A screwed cover shuts an exhaust chamber in a manifold block, and the joint needs a seal. Sizes are across from the centre line and back from the block's port face.

- Chamber mouth: 5.35 mm either side, 15.8 to 68.7 mm back.
- The cover's rim lands on the block and leaves a gap of 0.8 mm inside it. That space is 7.2 mm either side, 8.8 to 70.2 mm back.
- The rim steps in by 0.8 mm over about 5 mm, at 21.5 mm on the right and 42.5 mm on the left.
- Two 2.9 mm screws pass at 18.5 and 60.5 mm. Each goes through a boss in the cover into a post in the chamber. The posts end flush with the mouth, at least 5.6 mm across, and the bosses are wider and leave the same 0.8 mm gap.
- The cover is hollow above the chamber.
- Pressure is normally low, but 0.7 MPa if the exhaust is blocked.

Both faces are flat and the gap is fixed at 0.8 mm, so a flat seal is enough. I cut it with a steel-rule die from 1 mm nitrile sheet, which the cover squeezes by 20%.

The outline follows the inside of the rim with 0.2 mm to spare, 14 x 61 mm overall, and steps in where the rim does. At those steps the land beside the chamber is narrowest, 0.85 mm. Elsewhere along the sides it is 1.65 mm.

A window 6 x 32 mm opens the middle. Without it, pressure from below would blow the thin sheet up into the hollow cover and drag its edges inward. With it, the pressure is equal on both sides.

The screw holes are 3.2 mm, and the screws also keep the sheet in place. Round each hole, post and boss squeeze a ring of the sheet at least 1.2 mm wide, which shuts the chamber off from the screw.

CAD program (build123d, mm):

```python
"""Cover seal."""

from build123d import *

CORE_R = 0.6
PASS_D = 3.2
COVER_W = 16
COVER_Y = (8, 71)
COVER_SCREW_Y = (18.5, 60.5)
NOTCH_Y, NOTCH_L, NOTCH_DEPTH = (42.5, 21.5), 5, 0.8
SHEET_T = 1
SHEET_INSET = 1


def rect(u0, u1, v0, v1):
    return [(u0, v0), (u1, v0), (u1, v1), (u0, v1)]


def outline(points, inset=0, radius=CORE_R):
    with BuildSketch() as sketch:
        Polygon(*points, align=None)
        if inset:
            offset(amount=-inset, kind=Kind.INTERSECTION)
        if radius:
            fillet(sketch.vertices(), radius)
    return sketch.sketch


NOTCH = [(COVER_W / 2 - deep, s * (NOTCH_L / 2 - deep)) for s, deep in ((-1, 0), (-1, NOTCH_DEPTH), (1, NOTCH_DEPTH), (1, 0))]
COVER_BOX = rect(-COVER_W / 2, COVER_W / 2, *COVER_Y)
COVER = [*COVER_BOX[:2], *[(x, NOTCH_Y[1] + y) for x, y in NOTCH], *COVER_BOX[2:], *[(-x, NOTCH_Y[0] - y) for x, y in NOTCH]]
COVER_SCREWS = [(0, y) for y in COVER_SCREW_Y]
COVER_VENT = rect(-3, 3, COVER_SCREW_Y[0] + 5, COVER_SCREW_Y[1] - 5)

with BuildPart() as seal:
    with BuildSketch():
        add(outline(COVER, SHEET_INSET))
        add(outline(COVER_VENT), mode=Mode.SUBTRACT)
        with Locations(*COVER_SCREWS):
            Circle(PASS_D / 2, mode=Mode.SUBTRACT)
    extrude(amount=SHEET_T)

result = seal.part
```
